- Pins an actuator's eye between two lugs; the actuators level the bed of a small carrier.
- Lugs: 8 mm thick each, 26 mm apart inside, with reamed 12 mm holes.
- Eye: 25 mm wide, 12 mm bore, between the lugs.
- Load: up to 7.2 kN across the pin, in both directions, while the eye turns through up to 25°.
- A mechanic must be able to take it out in the field with hand tools.
- Rain and dust.
- 80 a year, the same pin at all four places.

Bending decides the material. Each lug carries 3.6 kN, and its middle lies 10.75 mm outside the middle of the eye's half, which makes 38.7 Nm. On a 12 mm pin that is about 230 MPa. C45 yields at roughly 305 MPa as normalised bar thick enough for the 17 mm head; plain mild steel, at about 225 MPa, would leave nothing. Shear is small: 7,200 / (2 x 112) = 32 MPa.

The pin is turned from bar in one piece and zinc plated. Its shank is 11.95 mm, an easy fit in the reamed holes. A head, 17 mm across and 4 mm thick, stops it on one side. On the other a groove of 9 mm diameter takes a spring clip, which a screwdriver pushes off.

The groove begins 42.3 mm from the head: 42 mm of lugs and gap, with 0.3 mm of play. It lies outside the lugs, where the pin no longer bends. The end is chamfered to find the holes.

The part in OpenSCAD (millimetres):

```openscad
// Clevis pin.

$fn = 96;

LUG_T = 8;
EYE_D = 12;
EYE_GAP = 26;
CLEVIS_GRIP = EYE_GAP + 2 * LUG_T + 0.3;
CLIP_GROOVE_D = 9;  // groove for a DIN 6799 clip, size 9
CLIP_GROOVE_W = 1.3;

module clevis_pin() {
    r = (EYE_D - 0.05) / 2;
    groove = -CLEVIS_GRIP;
    neck = CLIP_GROOVE_D / 2;

    rotate_extrude()
        polygon([
            [0, 4], [8, 4], [8.5, 3.5], [8.5, 0], [r, 0],
            [r, groove], [neck, groove],
            [neck, groove - CLIP_GROOVE_W], [r, groove - CLIP_GROOVE_W],
            [r, groove - 3.5], [r - 1, groove - 4.5], [0, groove - 4.5]
        ]);
}

clevis_pin();
```
